Upper plate of a cargo drone's inner frame, 108.5 mm above the floor plate; 100 a year. Datum: aircraft centre, x forward, y left, mm.

- Leg posts, M6: (±92, ±172); each pushes 430 N inward on landing.
- Arm posts, M4: (±18, ±169), (137.4, ±100.1), (155.4, ±68.9), (−126.9/−141.9, ±172.8); 570 N inward per post. 4 mm dowels: (−118.4/−150.4, ±172.8).
- Web tabs, 16 × 1.52: x −130/−60/36, y ±162.
- M3 or 2.9 mm screws pass: (77, ±60/±143), (−182/−102/−22/58, ±75), (−197, ±57), (243, ±12), (4/88, ±29).
- M3 screws end here: (−178/22, ±114), (−104/−42/142, ±58).
- M4 hatch pillars: (−144/174, 0), (−20/50, ±112), (−91.9/121.9, ±109.2), (−140.9/170.9, ±61.1).
- Grommets, 12 mm: (112, ±64), (30, ±57), (8, 57), (192, 0), (124, −85), (−152, −20).
- A 70 × 100 board at (127, 0) lifts out upward.
- Skin inside: y ±187, x −205 to 257, and 214 from the datum towards ±58°.

Nearly everything here is a hole at a fixed place, and the loads lie in the plane of the plate. That suits one flat, laser-cut sheet without bends. I choose 1.52 mm 6061-T6: it is soft enough to take pressed nuts and pillars, so the screws that end here need no loose nuts. A leg post's 430 N on a 6 mm screw gives 430 / (6 × 1.52) = 47 MPa of bearing pressure.

The outline follows the skin. Ears 20 mm wide reach out to the leg posts, and shallow ones, 49 mm long and standing out 3 mm, carry the rear arm posts. Sixteen windows with 9 mm corners take out mass between the lines of screws. The one over the board is 72 × 106 mm and stands 2 mm further forward, so the board is moved forward by that much and passes with 1 mm fore and aft and 3 mm at each side.

The slots for the web tabs are 0.4 mm larger than the tabs each way, and adhesive fills that gap. The plate is anodised black.

CAD program (CadQuery, mm):

```python
"""Deck."""

import math
import cadquery as cq

ROTOR_R = 700
ARM_L = 411  # collar to motor axis
SEAM_Z = 382  # height of the collars and of the seam between the shells
REAR_HEADING = 163  # the rear arms leave beside the packs, so that all six have one length
ARMS = [(30, 30), (90, 90), (150, REAR_HEADING), (210, -REAR_HEADING), (270, 270), (330, 330)]  # bearing of the motor, heading of the arm
REAR = (2, 3)
WALL = 2
CHEEK_ANGLE = 58
PLAN_RADII = (30, 110, 70)  # tail corner, shoulder, nose corner
HATCH_X, HATCH_L, HATCH_W, HATCH_R = 15, 334, 240, 80
HATCH_RIM = 16
HATCH_SCREW_X, HATCH_SCREW_ANGLES = 35, (17, 74)  # on the sides and round the corners, close enough to hold the crown up to the gasket
PLATE = 1.52
DECK_PLAN = (178, 204, 250, 204)
DECK_WINDOWS = [(x, way * y, long, wide) for way in (1, -1)
    for x, y, long, wide in ((-142, 83, 62, 28), (-62, 83, 62, 28), (18, 83, 62, 28), (-80, 143, 70, 24), (20, 142, 90, 22))]
DECK_WINDOWS += [(-180, 0, 24, 80), (-104, 0, 44, 76), (-42, 0, 30, 70), (36, 0, 44, 76), (218, 0, 26, 110)]
DECK_WINDOWS += [(129, 0, 72, 106)]  # the distribution board lifts out through it
DECK_GROMMETS = {"left arms": (112, 64), "right arms": (112, -64), "left pack": (30, 57), "right pack": (30, -57), "status": (8, 57),
    "converter": (192, 0), "backup": (124, -85), "camera": (-152, -20)}
RING = (-103, -83)  # where a post holds its sleeve, along the arm
FOOT = (-126, -114)  # feet of the radial posts, along the arm
FOOT_SCREW_Y = 18
SPINE = (26, 37)
REAR_FOOT = (44, 12)
REAR_SCREW_X = 7.5
REAR_DOWEL_X = 16
KEEL_SCREW_X = (-182, -102, -22, 58)
KEEL_SCREW_Y = 75
WEB_Y = 162
WEB_TAB_X = (-130, -60, 36)
WEB_TAB_L = 16
TAB_PLAY = 0.4  # adhesive fills it
WALL_X = 66
WALL_SCREWS = [(WALL_X + 11, way * y) for way in (1, -1) for y in (60, 143)]
UNITS = {"Converter": (142, 36, 64, 16), "Satellite receiver": (-42, 44, 64, 16), "Radio": (-104, 54, 76, 18)}  # x on the deck, length, width, height
STRAP_SCREW_Y = 58
TRAY_X = 46
TRAY_DAMPERS = [(x, y) for x in (-42, 42) for y in (-29, 29)]
PACK_Y = 114
GUIDE_X = -78
GUIDE_SCREW_X = 100
PANEL_SCREWS = [(-197, way * 57) for way in (1, -1)]
LEG_X = 92
LEG_POST_Y = 172
LEG_EARS = (29, 20)
NOSE_BLOCK_X = 243
NOSE_BLOCK_Y = 24
GROMMET = (12, 8, 15, 2)
SIDES = (1, -1)
M3_HOLE = 3.4
M4_HOLE = 4.5
M6_HOLE = 6.6
DOWEL_HOLE = 4.1
CLINCH_HOLE = 4.2
STANDOFF_HOLE = 7.1


def polar(r, angle):
    return r * math.cos(math.radians(angle)), r * math.sin(math.radians(angle))


def root_place(k):
    """The middle of an arm's collar, with x along the arm."""
    bearing, heading = ARMS[k]
    (x, y), (dx, dy) = polar(ROTOR_R, bearing), polar(ARM_L, heading)
    return cq.Location((x - dx, y - dy, SEAM_Z), (0, 0, 1), heading)


def plan_outline(side, cheek, nose, tail, wall):
    c, s = polar(1, CHEEK_ANGLE)
    corners = [(-tail, side), ((cheek - side * s) / c, side), (nose, (cheek - nose * c) / s)]
    points = corners[::-1] + [(x, -y) for x, y in corners]
    outline = cq.Wire.makePolygon([cq.Vector(x, y, 0) for x, y in points], close=True)
    for (x, y), radius in zip(corners, PLAN_RADII):
        outline = outline.fillet2D(radius - wall, [v for v in outline.Vertices() if math.hypot(v.X - x, abs(v.Y) - y) < 0.01])
    return outline


LEG_POINTS = [(x, way * LEG_POST_Y) for way in SIDES for x in (LEG_X, -LEG_X)]
HATCH_QUARTER = [(HATCH_SCREW_X, (HATCH_W - HATCH_RIM) / 2)] + [(HATCH_L / 2 - HATCH_R + x, HATCH_W / 2 - HATCH_R + y)
    for x, y in (polar(HATCH_R - HATCH_RIM / 2, angle) for angle in HATCH_SCREW_ANGLES)]
HATCH_SCREWS = [(HATCH_X + end * (HATCH_L - HATCH_RIM) / 2, 0) for end in SIDES] + [(HATCH_X + end * x, way * y)
    for x, y in HATCH_QUARTER for end in SIDES for way in SIDES]
KEEL_POINTS = [(x, way * KEEL_SCREW_Y) for way in SIDES for x in KEEL_SCREW_X]
GUIDE_POINTS = [(GUIDE_X + x, way * PACK_Y) for way in SIDES for x in (GUIDE_SCREW_X, -GUIDE_SCREW_X)]
STRAP_POINTS = [(unit[0], way * STRAP_SCREW_Y) for unit in UNITS.values() for way in SIDES]
FOOT_HOLES = [(sum(FOOT) / 2, way * FOOT_SCREW_Y) for way in SIDES]
RING_TOP = RING[1] + 2  # outer end of an arm post's ring before machining
REAR_FOOT_PLACE = cq.Location(((RING[0] + RING_TOP) / 2, sum(SPINE) / 2, 0), (0, 0, 1), 180 - REAR_HEADING)
REAR_HOLES, REAR_DOWELS = ([(REAR_FOOT_PLACE * cq.Location((way * x, 0, 0))).toTuple()[0][:2] for way in SIDES]
    for x in (REAR_SCREW_X, REAR_DOWEL_X))


def under_post(k, points):
    """Where points of a post's foot lie on floor and deck; the right rear post is the left one's mirror image."""
    return [(root_place(k) * cq.Location((x, -y if k == REAR[1] else y, 0))).toTuple()[0][:2] for x, y in points]


POST_POINTS = [p for k in range(6) for p in under_post(k, REAR_HOLES if k in REAR else FOOT_HOLES)]
DOWEL_POINTS = [p for k in REAR for p in under_post(k, REAR_DOWELS)]


def frame_plate(plan, ear, windows, holes):
    """Floor or deck: the outline with ears for the legs and rear posts, its windows, slots for the side webs, and holes by diameter."""
    rear_ear = REAR_FOOT[1] + 5
    plate = (
        cq.Workplane("XY")
        .add(plan_outline(*plan, WALL))
        .toPending()
        .extrude(PLATE)
        .pushPoints([(x, 0.85 * y) for x, y in LEG_POINTS])
        .slot2D(0.3 * LEG_POST_Y + ear, ear, 90)
        .extrude(PLATE)
        .pushPoints([((a[0] + b[0]) / 2, a[1]) for a, b in (DOWEL_POINTS[:2], DOWEL_POINTS[2:])])
        .slot2D(2 * REAR_DOWEL_X + rear_ear, rear_ear)
        .extrude(PLATE)
    )
    for x, y, long, wide in windows:
        plate = plate.cut(cq.Workplane("XY").center(x, y).rect(long, wide).extrude(PLATE).edges("|Z").fillet(9))
    plate = (
        plate.pushPoints([(x, way * WEB_Y) for x in WEB_TAB_X for way in SIDES])
        .rect(WEB_TAB_L + TAB_PLAY, PLATE + TAB_PLAY)
        .cutThruAll()
    )
    for d, points in [(M4_HOLE, POST_POINTS), (DOWEL_HOLE, DOWEL_POINTS), (CLINCH_HOLE, GUIDE_POINTS),
            (M3_HOLE, WALL_SCREWS + PANEL_SCREWS + KEEL_POINTS), *holes]:
        plate = plate.pushPoints(points).circle(d / 2).cutThruAll()
    return plate


small = [(TRAY_X + x, y) for x, y in TRAY_DAMPERS] + [(NOSE_BLOCK_X, way * NOSE_BLOCK_Y / 2) for way in SIDES]

result = frame_plate(DECK_PLAN, LEG_EARS[1], DECK_WINDOWS, [(STANDOFF_HOLE, HATCH_SCREWS), (M3_HOLE, small), (CLINCH_HOLE, STRAP_POINTS),
    (M6_HOLE, LEG_POINTS), (GROMMET[0], list(DECK_GROMMETS.values()))])
```
